Please design the carrier for a joint's magnetic encoder ring. It sits on the end of a hollow shaft that turns with the robot's output, and five wires come out through it and bend off to one side.

Measure from the shaft's end, positive outward.
- Shaft: Ø11.98, with a flat 5.7 mm from the axis over its last 3.5 mm.
- Ring: bore 18, outside 24, 2 thick. It must lie from -5.5 to -3.5.
- Wire liner: bore Ø8.9, with a flange Ø11.4 x 0.5 that rests on the shaft's end and must be kept there.
- A faster-turning hub ends at -6.5.
- The ring's reader stands 12.5 mm from the axis on one side.

The carrier must come off for board changes and go back to the same height. A key can reach it from the side. Six per robot, 12,000 a year.

The part locates a ring, traps a liner and gives the wires a smooth way out. All of that is round, so I turn it from 6061 bar, which doesn't disturb the magnetic ring.

An inner lip at +0.5 comes down on the liner's flange and presses it on the shaft's end. That keeps the liner in and brings the hub back to the same height after service.

The ring is bonded on a Ø17.94 seat, against a Ø19.4 shoulder at -3.5. The lower face at -5.5 stays 1 mm clear of the faster hub, and the shoulder stays well inside the reader.

An M2.5 set screw at -1.7 bears on the shaft's flat, so the angle is kept as well. The wall there is 3.7 mm, enough for the whole 3 mm screw.

At the top the bore flares from Ø10 to Ø14 over 1.1 mm, so the wires bend over no sharp edge.

CAD program (FreeCAD, mm):

```python
"""Magnet hub. z points outward, and the shaft's end lies at z = 34.5."""

import math
import FreeCAD as App
import Part
from FreeCAD import Vector

BOND = 0.03
LEAD_IN = 0.5
THROUGH_R = 6
THROUGH_WALL = 1
LINER = 0.5
THROUGH_END = 34.5
MAGNET_Z = 29
MAGNET = 2
MOUTH_Z = 36.5
SET_SCREW = (2.5, 3)
MAGNET_SCREW_Z = 32.8
MAGNET_SEAT_R = 9


def chamfered(profile):
    """A closed profile's points; a third number chamfers that corner."""
    points = []
    for before, corner, after in zip(profile[-1:] + profile, profile, profile[1:] + profile[:1]):
        if len(corner) == 2:
            points.append(corner)
            continue
        for other in (before, after):
            share = corner[2] / math.dist(corner[:2], other[:2])
            points.append((corner[0] + share * (other[0] - corner[0]), corner[1] + share * (other[1] - corner[1])))
    return points


def half_section(profile):
    points = [Vector(r, 0, z) for r, z in chamfered(profile)]
    return Part.Face(Part.makePolygon(points + points[:1]))


def turned(profile):
    return half_section(profile).revolve(Vector(0, 0, 0), Vector(0, 0, 1), 360)


def set_screw_hole(r, z):
    return Part.makeCylinder(SET_SCREW[0] / 2, r, Vector(0, 0, z), Vector(1, 0, 0))


def magnet_hub_profile():
    """Caps the through-shaft with a flared mouth for the wires, and holds the liner by its flange."""
    seat, r, mouth, lip = MAGNET_SEAT_R - BOND, MAGNET_SEAT_R + 0.7, THROUGH_R - THROUGH_WALL, THROUGH_END + LINER
    return [(THROUGH_R, MAGNET_Z, 0.3), (seat, MAGNET_Z, 0.3), (seat, MAGNET_Z + MAGNET), (r, MAGNET_Z + MAGNET), (r, MOUTH_Z, LEAD_IN),
            (mouth + 2, MOUTH_Z), (mouth + 0.6, MOUTH_Z - 0.4), (mouth, MOUTH_Z - 1.1), (mouth, lip), (THROUGH_R, lip)]


hub = turned(magnet_hub_profile())
hub = hub.cut(set_screw_hole(MAGNET_SEAT_R + 1, MAGNET_SCREW_Z))

result = hub
Part.show(result)
```
